- Two of these hold a drawer connector to its brackets and yet let it shift 1.25 mm each way across the bay.
- Going forward from the bracket's front face, in mm:
  - bracket 1.21 thick behind that face, hole 4.3, M4 lock nut 5 high at its back;
  - plastic flange 3 thick on the face, with a slot 8.5 wide round the screw;
  - the panel's outer face at 11, which the screw should not pass.
- The panel's window ends 8.3 from the screw's axis.
- The screw must be fully tight while the flange stays loose.
- Pulling the drawer out loads the pair with some tens of newtons.
- Driven from outside, indoors. 6,000 a year.

Tight screw, loose flange: that means a shoulder. It is 6 in diameter and 3.4 long, so it seats on the bracket and leaves the 3 mm flange 0.4 free. In the 8.5 slot it gives (8.5 - 6) / 2 = 1.25 each way.

The head has to hold the flange at full shift too. The slot's far edge is then 4.25 + 1.25 = 5.5 from the axis, so a head of 13 still overlaps it by 1. That also stays inside the window's 8.3. With 3 of height the head ends at 6.4, well short of the panel's outer face.

The M4 thread is 8 long: 1.21 for the bracket, 5 for the nut and the rest to spare. A plain slot 1.3 wide drives it. Turning would cut most of a 13 mm bar to chips, so the screw is cold headed from C10C, its thread rolled, then zinc plated.

The model, in CadQuery:

```python
"""Float screw."""

import cadquery as cq

FLANGE_T = 3
HEAD_D, HEAD_H, HEAD_R, DRIVE_W, DRIVE_DEEP = 13, 3, 0.8, 1.3, 1.5
SHOULDER_D = 6
SHOULDER_L = FLANGE_T + 0.4
FLOAT_THREAD = 8

result = (
    cq.Workplane("XY", origin=(0, 0, SHOULDER_L))
    .circle(HEAD_D / 2)
    .extrude(HEAD_H)
    .faces(">Z")
    .edges()
    .fillet(HEAD_R)
    .faces("<Z")
    .workplane()
    .circle(SHOULDER_D / 2)
    .extrude(SHOULDER_L)
    .faces("<Z")
    .workplane()
    .circle(2)
    .extrude(FLOAT_THREAD)
    .faces(">Z")
    .workplane()
    .rect(2 * HEAD_D, DRIVE_W)
    .cutBlind(-DRIVE_DEEP)
)
```
